- An upright frame across a drilling rig's deck that carries the rear ends of the power pack hood's two rails.
- Heights are from the floor, widths from the centreline, left negative. The deck is at 612 mm.
- Rails: 50 mm wide, centred at ±420 mm, undersides at 1,441 mm.
- Side doors: inner faces at ±497 mm up to 1,340 mm, then sloping in to the rails.
- An electric motor runs through the frame. It is centred at +220 mm and 827 mm high, with a radius of 192 mm. It slides in from the rear, lifted 20 mm, with two cross rails under its feet that reach from +2 to +438 mm. A 20 mm water hose passes at −215 mm, and cables pass up to 1,150 mm.
- Load: hood covers and a person leaning on them, about 1.5 kN on either side.
- 60 a year.

Everything that passes through sits low, and the rails sit high at the sides, so the shape is a portal. One S355 plate, 8 mm thick, is laser-cut whole and needs no corner welds.

The opening runs from −240 to +440 mm and up to 1,300 mm. That clears the motor by 28 mm at its side and the water hose by 15 mm. The motor's cross rails pass the right leg by only 2 mm, so the motor is kept a little to the left as it slides in. The left leg is left 245 mm wide and the right one 45 mm.

The narrow leg is the one to check. Over 688 mm, with its ends held in line, it buckles at about 8.4 kN against 1.5 kN.

Shoulders at 1,441 mm carry the rails, and the outer edges keep 12 mm from the doors up to 1,340 mm. Along the slope the gap narrows to about 7 mm at the top. The crossbar dips to 1,410 mm in the middle, which leaves it 110 mm deep.

CAD program (build123d, mm):

```python
"""Middle bow, drawn flat: x is the width from the centreline, left negative, y the height from the floor and z the thickness."""

import functools
import math
from build123d import *

S355 = "structural steel S355"
ORANGE = "#ec7424 paint"
HALF = 500  # half the width over the tracks
DECK = 612
SLEEVE_TOP = 1420
BOW_T = 8
HOOD_RAIL_Y = 445
HOOD_RAIL_LOW = 1441
DOOR_T = 3
DOOR_CREASE = 1340


def outline(*corners):
    """A flat face. A corner is (x, y), (x, y, fillet radius) or (x, y, radius, "eye"), which puts an arc round the point x, y."""
    if sum(a[0] * b[1] - b[0] * a[1] for a, b in zip(corners, corners[1:] + corners[:1])) < 0:
        corners = corners[::-1]
    sides = []
    for a, b in zip(corners, corners[1:] + corners[:1]):
        ra, rb = (c[2] if len(c) == 4 else 0 for c in (a, b))
        span = Vector(b[:2]) - Vector(a[:2])
        way = span.normalized().rotate(Axis.Z, math.degrees(math.asin((ra - rb) / span.length)))
        out = Vector(way.Y, -way.X)
        sides.append([Vector(a[:2]) + out * ra, Vector(b[:2]) + out * rb, way])
    edges = []
    for k, corner in enumerate(corners):
        before, after = sides[k - 1], sides[k]
        if len(corner) == 3:
            setback = corner[2] * math.tan(math.radians(before[2].get_angle(after[2])) / 2)
            before[1], after[0] = before[1] - before[2] * setback, after[0] + after[2] * setback
        if len(corner) > 2:
            edges.append(Edge.make_tangent_arc(before[1], before[2], after[0]))
    edges += [Edge.make_line(a, b) for a, b, _ in sides if (b - a).length > 1e-6]
    face = Face(Wire(edges))
    return face if face.normal_at().Z > 0 else -face


def rectangle(x0, x1, y0, y1, r=0):
    return outline(*[(x, y, r) if r else (x, y) for x, y in ((x0, y0), (x1, y0), (x1, y1), (x0, y1))])


def mirrored(*corners):
    """The outline that has these corners on one side of x = 0 and their images on the other."""
    return outline(*corners, *[(-c[0], *c[1:]) for c in corners[::-1] if c[0]])


def window(*sections):
    """Cuts right through a plate."""
    extrude(list(sections), 300, both=True, mode=Mode.SUBTRACT)


def made(material, finish, name=None, **more):
    """Marks a piece that the shop makes."""
    def mark(make):
        make = functools.cache(make)
        make.title = name or make.__name__[5:].replace("_", " ").capitalize()
        make.entry = {"material": material, "finish": finish, **more}
        return make
    return mark


BOW_HALF = HALF - DOOR_T - 12


def bow(top):
    """A portal across the deck that carries the hood's two rails."""
    extrude(mirrored((BOW_HALF, DECK), (BOW_HALF, DOOR_CREASE), (HOOD_RAIL_Y - 8, HOOD_RAIL_LOW), (300, HOOD_RAIL_LOW), (250, top)), BOW_T)


@made(S355, ORANGE)
def make_middle_bow():
    with BuildPart() as part:
        bow(SLEEVE_TOP - 10)
        window(rectangle(-240, 440, DECK - 60, 1300, 40))
    return part.part


result = make_middle_bow()
```
